The head pad of a pair of headphones needs an outer skin that rests on the hair and hides a foam filling and a cable. Radii are from the centre of the band's crown arc, angles from its top.

- Band: inner face at radius 74, 32 mm wide. The skin closes against it.
- End clamps begin at 49° on each side. Their head-side wall lies between radii 69.5 and 68, with a cavity 28 mm wide behind it.
- The skin must run flush into the clamps and be held by them at its ends.
- A 1.6 mm cable leaves the pad at each end, in the middle of the width, centred on radius 72.4.
- At least 7 mm of padding at the top.
- Carries 3 N on the head; meets sweat and hair grease.
- 50,000 a year.

The skin must be soft, grip a little and stand sweat, so it is EPDM rubber, pressed in a mould to an even 1 mm. Hair grease can swell EPDM, so long wear is to be tested. It is a trough, open towards the band, and the edges of its side walls are bonded there.

The head face has a radius of 73.5 mm about a point 8 mm below the crown's centre. That makes the pad 8.5 mm deep at the top and 6 mm at the ends, where it meets the clamps flush at radius 68. Its long edges on the head side are rounded at 3 mm.

Glue alone could peel at the ends. Each end therefore carries a lip 24 mm wide and 1.2 mm thick, which reaches about 1 mm behind the clamp's wall and cannot drop towards the head. The lip's outer face is at radius 70.7, which leaves 0.9 mm to the cable. A thicker root ties it to the skin.

CAD program (FreeCAD, mm):

```python
"""Pad skin. The origin lies at the top of the band's outer face, 76 mm above the centre of the crown arc; x points up, away from the head, and z across the band.
PLATE, PAD_DEPTH and TONGUE_TOP are depths from that face towards the head."""

import math

import FreeCAD as App
import Part
from FreeCAD import Vector

WIDTH, PLATE, DEPTH, CORNER, WALL = 32, 2, 8, 2.5, 1.5
CROWN_R = 76
PAD_ARC = 49
PAD_DEPTH = 10.5
PAD_R = 73.5
SKIN = 1
TONGUE_W, TONGUE_ARC, TONGUE_TOP = 24, 1, 5.3

PAD = Vector(-PAD_DEPTH + DEPTH, 0, 0)
FLOOR = DEPTH - WALL


def section(depth0, half0, depth1, half1, radius=0):
    """A section across the band, with round corners at depth1."""
    start, end = Vector(-depth0, 0, half0), Vector(-depth0, 0, -half0)
    if not radius:
        points = [start, Vector(-depth1, 0, half1), Vector(-depth1, 0, -half1), end]
        return Part.Face(Part.makePolygon(points + points[:1]))

    # Each arc runs from the sloping side to the face at depth1
    tilt = math.atan2(half0 - half1, depth1 - depth0)
    x = -depth1 + radius
    z = half1 - radius * math.tan(math.pi / 4 - tilt / 2)
    angles = (math.pi / 2 + tilt, 3 * math.pi / 4 + tilt / 2, math.pi)
    upper = [Vector(x + radius * math.cos(a), 0, z + radius * math.sin(a)) for a in angles]
    lower = [Vector(p.x, 0, -p.z) for p in reversed(upper)]
    outline = [
        Part.LineSegment(start, upper[0]),
        Part.Arc(*upper),
        Part.LineSegment(upper[2], lower[0]),
        Part.Arc(*lower),
        Part.LineSegment(lower[2], end),
        Part.LineSegment(end, start),
    ]
    return Part.Face(Part.Wire([curve.toShape() for curve in outline]))


def curved(profile, radius, start, end):
    """A section swept along an arc whose centre lies on -x."""
    centre, axis = Vector(-radius, 0, 0), Vector(0, 0, 1)
    return profile.rotated(centre, axis, start).revolve(centre, axis, end - start)


def pad_body(skin, depth, arc):
    """The head pad less a skin, from this depth inward."""
    profile = section(-4, WIDTH / 2 + 0.2 - skin, DEPTH - skin, WIDTH / 2 - 0.6 - skin, CORNER + 0.5 - skin)
    band = curved(section(depth, WIDTH, 2 * PAD_DEPTH, WIDTH), CROWN_R, -arc, arc)
    return curved(profile, PAD_R + DEPTH, -55, 55).translated(PAD).common(band)


def tongue(radius, at):
    """The lip that a clamp traps"""
    lip = curved(section(TONGUE_TOP, TONGUE_W / 2, FLOOR, TONGUE_W / 2), radius, at - 0.6, at + TONGUE_ARC)
    root = curved(section(TONGUE_TOP, TONGUE_W / 2, FLOOR + 0.9, TONGUE_W / 2), radius, at - 0.6, at)
    return lip.fuse(root).removeSplitter()


lip = tongue(CROWN_R, PAD_ARC)

result = (
    pad_body(0, PLATE, PAD_ARC)
    .cut(pad_body(SKIN, 0, PAD_ARC + 1))
    .fuse(lip)
    .fuse(lip.mirror(Vector(0, 0, 0), Vector(0, 1, 0)))
    .removeSplitter()
)
Part.show(result)
```
